The wheel of a small indoor robot is built in layers, and this is the middle one: it links the hub to the tyre. From the wheel's centre outward, it meets a hub with a 26 mm flange, a 10 mm spigot 2.5 mm long and four pilot holes on a 19 mm circle for 2 mm screws. Then come two rings, one on each face, 55 mm inside and 78 mm outside, located by three 3 mm pegs on a 64 mm circle. The tyre is a 72 × 6 mm O-ring that must grip without glue, between the rings.

The wheel carries 3.3 N and up to 0.23 N m, which is 5.3 N at the tread. Ten discs a year.

Loads are small, so what matters is that bore, peg holes and tyre seat run true to each other. Laser-cutting them all in one go from 3 mm plywood gives that without a lathe.

The edge is the tyre's seat. At 76 mm it stretches the 72 mm ring by 5.6 % at its inside, enough to grip dry, and lies 1 mm below the rings' edges, which keeps the tyre from walking off.

The centre hole has 0.2 mm of play on the spigot. The screw holes are 2.4 mm, and the peg holes 3.1 mm to leave room for glue.

Six windows lighten the disc between radius 15.5, outside the hub's flange, and 27.5, level with the rings' bore. The spokes between them narrow from about 10.6 to 7 mm. At full torque their bending stress stays under 1 MPa. Window corners are rounded 1 mm.

The part in build123d (millimetres):

```python
"""Wheel disc."""

import math
from build123d import *

PLY = 3
DISC_D = 76
RING_BORE = 55
SPOKES = 6
PEGS, PEG_D, PEG_PCD = 3, 3, 64  # at the end of every second spoke; they centre the rings on the disc
PEG_PLAY = 0.1  # for the glue
WINDOW_ROOT, WINDOW_ROOT_W, WINDOW_FLARE, WINDOW_R = 15.5, 5.6, 38, 1
SPIGOT_D = 10
SPIGOT_PLAY = 0.2
HUB_SCREWS, HUB_PCD, HUB_SCREW_ANGLE = 4, 19, 45
WHEEL_SCREW_CLEAR = 2.4

rim_w = WINDOW_ROOT_W + 2 * (RING_BORE / 2 - WINDOW_ROOT) * math.tan(math.radians(WINDOW_FLARE))
with BuildSketch() as window:
    Polygon((WINDOW_ROOT, -WINDOW_ROOT_W / 2), (RING_BORE / 2, -rim_w / 2), (RING_BORE / 2, rim_w / 2), (WINDOW_ROOT, WINDOW_ROOT_W / 2), align=None)
    Circle(RING_BORE / 2, mode=Mode.INTERSECT)
    fillet([corner for corner in window.vertices() if abs(corner.Y) > WINDOW_R], WINDOW_R)
with BuildPart() as disc:
    with BuildSketch():
        Circle(DISC_D / 2)
        with PolarLocations(0, SPOKES, 180 / SPOKES):
            add(window.sketch, mode=Mode.SUBTRACT)
    extrude(amount=PLY)
    Hole((SPIGOT_D + SPIGOT_PLAY) / 2)
    with PolarLocations(HUB_PCD / 2, HUB_SCREWS, HUB_SCREW_ANGLE):
        Hole(WHEEL_SCREW_CLEAR / 2)
    with PolarLocations(PEG_PCD / 2, PEGS):
        Hole((PEG_D + PEG_PLAY) / 2)

result = disc.part
```
